- Brushes spare sweets off a feed disc, so that each pocket carries one. It must work in both directions and must not crush a sweet that is half in.
- Datum: the disc's axis, and a fixed floor 3.5 mm above the disc's top.
- The disc has four pockets, 16 mm across, at radius 32. In its middle stands a cone, 45.6 mm across at the foot and 20 high.
- The wiper stands upright in a plane 14 mm from the axis. The floor has an 86 mm round opening.
- Above, a slot 0.9 mm thick, 89.4 wide and 23 high takes it; the lowest 17 mm are open, so that it can bend.
- Sweets: 12.5 to 14 mm, sugar-coated. The disc's drive has 0.35 N m.
- Washable.
- One a year.

A rigid edge would trap a half-seated sweet against the pocket, so the wiper has to fold. I laser-cut it from 0.5 mm food-grade polypropylene: slippery, washable and happy to bend again and again.

It is 89 × 23 mm. The top 6 mm sits in the slot, with 0.4 mm of play. Below that, 1.5 mm slits free two flaps, each 17 mm wide and 17 long, from 19 to 36 mm off the middle. The pockets' centres cross this plane at 28.8 mm, so they pass under the flaps.

Each flap's stiffness is 3 × 1400 MPa × 0.177 mm⁴ / (17 mm)³ = 0.15 N/mm. Bent 8 mm, it pushes with 1.2 N, under 0.04 N m at the disc.

The outer strips are legs, 7 mm wide, which stand on the floor beside its opening. In the middle, an arch 38 mm wide and 9 high clears the disc's cone by 3.6 mm.

CAD program (build123d, mm):

```python
"""Wiper. Two slippery flaps brush spare sweets off the pockets, either way round, and fold over one that is half in; its legs stand on the floor.

Drawn lying flat. Origin: the middle of its lower edge, which stands level with the floor's top, 14 mm from the disc's axis. X runs across, Y is up, and Z, its thickness, points away from the axis."""

from build123d import *

WIPER_T = 0.5
WIPER_W = 89
WIPER_FREE = 17
WIPER_HELD = 6
WIPER_FLAP = (19, 36)
WIPER_SLIT = 1.5
WIPER_ARCH = 9

inner, outer = WIPER_FLAP
standing = (Align.CENTER, Align.MIN)
with BuildPart() as wiper:
    with BuildSketch():
        Rectangle(WIPER_W, WIPER_FREE + WIPER_HELD, align=standing)
        Rectangle(2 * inner, WIPER_ARCH, align=standing, mode=Mode.SUBTRACT)  # over the disc's peak
        with Locations(*[(side * x, 0) for side in (-1, 1) for x in (inner - WIPER_SLIT / 2, outer + WIPER_SLIT / 2)]):
            SlotOverall(2 * WIPER_FREE, WIPER_SLIT, rotation=90, mode=Mode.SUBTRACT)
    extrude(amount=WIPER_T)

result = wiper.part
```
